People push a dead cleaning robot by a bar on top of its console, but the bar lies so low that fingers don't fit under it. Make them room.

The console's top is a polyethylene wall, 5 mm thick, with an opening of 82 mm fore and aft by 244 mm across, corners 16 mm in radius. Datum is the opening's middle on the outer surface. The bar is 28 mm in diameter and runs across. Its axis is 25 mm behind the datum and 18 mm above the surface, so its underside clears the surface by 4 mm. The bar's posts stand 260 mm apart. Bar and posts are fitted after the part is in. Below the surface, 50 mm are free.

The part carries no pushing force, only fingertips. It should keep splashes out of the console and go in without tools. We'll need 1,000 a year.

Fingers need depth under the bar and room in front of it, so the part is a cup that hangs in the opening. It is 32 mm deep with a floor about 2.5 mm thick, which leaves some 33 mm between bar and floor. In front of the bar about 50 mm stay open for the hand.

I mould it in TPE. It is soft to knuckles, and it can be pressed into an opening that varies a little. Just under the rim the cup is 0.4 mm larger than the opening on each side and grips the wall. Below that it tapers, which leads it in and lets it leave the mould.

The rim overlaps the opening by 4 mm all round and covers its cut edge against splashes. It is 2 mm high, so it passes under the bar, and at 252 mm long it fits between the posts. Inside, the bottom edges have a radius of 5.5 mm, so dirt wipes out easily.

The part in CadQuery (millimetres):

```python
"""Handle well. A cup with a rim, pushed into the console's top; the console's mould cannot leave this hollow."""

import cadquery as cq

WELL = (82, 244, 16)
WELL_DEEP = 32
WELL_WALL = 2.5


def outline(z, grow=0):
    """The well's rounded outline at height z, moved outward by grow."""
    wide, high, radius = WELL
    return (
        cq.Sketch()
        .rect(wide + 2 * grow, high + 2 * grow)
        .vertices()
        .fillet(radius + grow)
        .reset()
        .moved(cq.Location(cq.Vector(0, 0, z)))
    )


def taper(*sections):
    """A ruled body through outlines."""
    return cq.Workplane("XY").placeSketch(*sections).loft(ruled=True)


def well_hollow():
    room = taper(outline(3, 0.5 - WELL_WALL), outline(WELL_WALL - WELL_DEEP, -0.9 - WELL_WALL))
    return room.faces("<Z").edges().fillet(8 - WELL_WALL)


cup = taper(outline(0, 0.4), outline(-WELL_DEEP, -1)).faces("<Z").edges().fillet(8)
rim = taper(outline(0, 4), outline(2, 3.9))
well = cup.union(rim).cut(well_hollow())

result = well
```
